In a motor-driven transfer switch, a lever made of two plates swings on a 7.9 mm pillar between fixed frame plates, and presses a roller onto a cam. One of these parts stands on the pillar at each side of the lever and keeps it in the middle.

- The frame plates' inner faces are 43 mm apart. The lever measures 15 mm over its plates.
- The cam's 9 mm lobes turn between the lever's plates, which are 10 mm apart. The cam can drift 0.15 mm either way, and the plates must not rub on it.
- The lever swings through 10° and must stay free. Its eye is 16 mm across.
- The pillar takes the spring force; this part only stops sideways drift.
- It works in a dry, closed cabinet, with grease nearby.
- 24,000 a year.

The length is the only size that matters here. Each side of the lever has (43 - 15) / 2 = 14 mm of room, and the spacer is 13.8 mm long. The lever can then drift 0.2 mm either way. The cam's lobes have 0.5 mm beside them, so with both drifts at their worst 0.5 - 0.2 - 0.15 = 0.15 mm remains. Without any play, the lever would bind between the frame plates.

With no load to speak of, plain S235 tube is enough, sawn to length, tumbled and zinc-plated. A 12 mm tube with a 1.8 mm wall has a bore of 8.4 mm, which slips over the 7.9 mm pillar without reaming. Its end bears wholly on the lever's 16 mm eye.

The part in build123d (millimetres):

```python
"""Lever spacer."""

from build123d import *

CUT = Mode.SUBTRACT
DECKS_MIDDLE = 85
BASE_DEPTH = 47
COVER_DEPTH = 19
DECKS_BACK, DECKS_FRONT = (DECKS_MIDDLE + s * (BASE_DEPTH + COVER_DEPTH) for s in (-1, 1))
MOUTH_Z, FRAME_PLAY = -23.5, 0.5  # the step in the base, and the room between it and the mechanism's rear plate
REAR_PLATE, FRONT_PLATE = DECKS_MIDDLE + BASE_DEPTH + MOUTH_Z - FRAME_PLAY, DECKS_FRONT  # their inner faces
FRAME_SPAN = FRONT_PLATE - REAR_PLATE
LEVER_T = 2.5
LEVER_GAP = 10
SPACER_D, SPACER_WALL, SPACER_LENGTH = 12, 1.8, (FRAME_SPAN - LEVER_GAP) / 2 - LEVER_T - 0.2


def circles(z, diameter, *centres):
    with BuildSketch(Plane.XY.offset(z), mode=Mode.PRIVATE) as sketch:
        with Locations(*(centres or [(0, 0)])):
            Circle(diameter / 2)
    return sketch.sketch


outside = SPACER_D
bore = SPACER_D - 2 * SPACER_WALL
length = SPACER_LENGTH

with BuildPart() as ring:
    extrude(circles(0, outside), length)
    extrude(circles(0, bore), length, mode=CUT)

result = ring.part
```
